Two of these brackets carry a hand-turned worm between them, beside a frame plate. The worm sets the thickness of a rice sheet and must hold it.

Measure along the worm from the wheel's axis, and outward from the plate.

- Worm axis: 38 mm from the plate. Journals are 10 mm, in flanged bushes of 12 mm outside diameter with 1 mm flanges.
- The worm's shoulders are 22.9 mm each side of the wheel's axis.
- Plate: M4 threads 36 mm along, 7 mm each side of the worm's line.
- Axial load: 56 N, either way.
- One bracket also holds an M4-tapped guide pin, parallel to the worm, 20 mm nearer the plate; both brackets should be interchangeable.
- The mesh with the wheel is adjusted at assembly, across the worm.
- Dry bay, kitchen air.
- 600 a year.

An L folded from 2.5 mm stainless 304 does the job: a foot on the plate and a wall for the bush. Its wall stands 24 mm from the wheel's axis, so with the 1 mm flange the worm has 0.1 mm of end play each side.

If one wall takes the whole thrust, the moment at the bend is 56 x 35.5 = 1,990 N mm. On 26 x 2.5 mm that is 73 MPa. At the guide pin's hole it is about 50 MPa.

The foot points away from the worm, where a key reaches its two screws. The 4.5 mm holes let the bracket shift 0.25 mm either way, which sets the mesh before tightening. They let it shift as far along the worm, which is more than the end play, so hold a 0.1 mm feeler between each bush's flange and the worm's shoulder while the screws are tightened. Both brackets get the 4.5 mm hole for the guide pin, though only one uses it; that keeps them a single part. The top corners are rounded by 8 mm.

CAD program (FreeCAD, mm):

```python
"""Worm bracket."""

import FreeCAD as App
import Part
from FreeCAD import Vector


def grid(us, vs):
    return [(u, v) for u in us for v in vs]


PLATE = 2.5
CLEAR = {3: 3.4, 4: 4.5, 5: 5.5, 6: 6.6}
RIGHT = 140
RIGHT_T = 4
RIGHT_OUT = RIGHT + RIGHT_T
WORM_X = 182
WORM_EARS, WORM_SCREWS = 24, grid((-36,), (-7, 7))  # from the wheel's axis
STOP_GUIDE = 20


def folded(line, t, width):
    """Sheet bent at a radius of one thickness; the metal lies left of the line.

    The line is an L in (x, z): to the right, then up. The width is centred on y = 0.
    """
    (x0, z0), (x1, z1), (x2, z2) = line
    corners = [(x0, z0), (x1, z1), (x2, z2), (x2 - t, z2), (x1 - t, z1 + t), (x0, z1 + t)]
    points = [Vector(x, -width / 2, z) for x, z in corners]
    sheet = Part.Face(Part.makePolygon(points + points[:1])).extrude(Vector(0, width, 0))
    sheet = rounded(sheet, [Vector(x1, 0, z1)], 2 * t)
    return rounded(sheet, [Vector(x1 - t, 0, z1 + t)], t)


def rounded(shape, middles, r):
    """Fillets the edges that have their middles at these points."""
    edges = [e for e in shape.Edges
             if any(e.CenterOfMass.distanceToPoint(m) < 1e-4 for m in middles)]
    return shape.makeFillet(r, edges)


def drill(shape, points, d, depth, direction):
    return shape.cut([Part.makeCylinder(d / 2, depth, p, direction) for p in points])


reach = WORM_X - RIGHT_OUT
top = reach + 12

# stands on z = 0
bracket = folded([(-WORM_EARS - 19, 0), (-WORM_EARS, 0), (-WORM_EARS, top)], PLATE, 26)
bracket = rounded(bracket, [Vector(-WORM_EARS - PLATE / 2, y, top) for y in (-13, 13)], 8)
bracket = drill(bracket, [Vector(x, y, 0) for x, y in WORM_SCREWS], CLEAR[4], PLATE, Vector(0, 0, 1))
bracket = drill(bracket, [Vector(-WORM_EARS, 0, reach)], 12, PLATE, Vector(-1, 0, 0))
bracket = drill(bracket, [Vector(-WORM_EARS, 0, reach - STOP_GUIDE)], CLEAR[4], PLATE, Vector(-1, 0, 0))

result = bracket
Part.show(result)
```
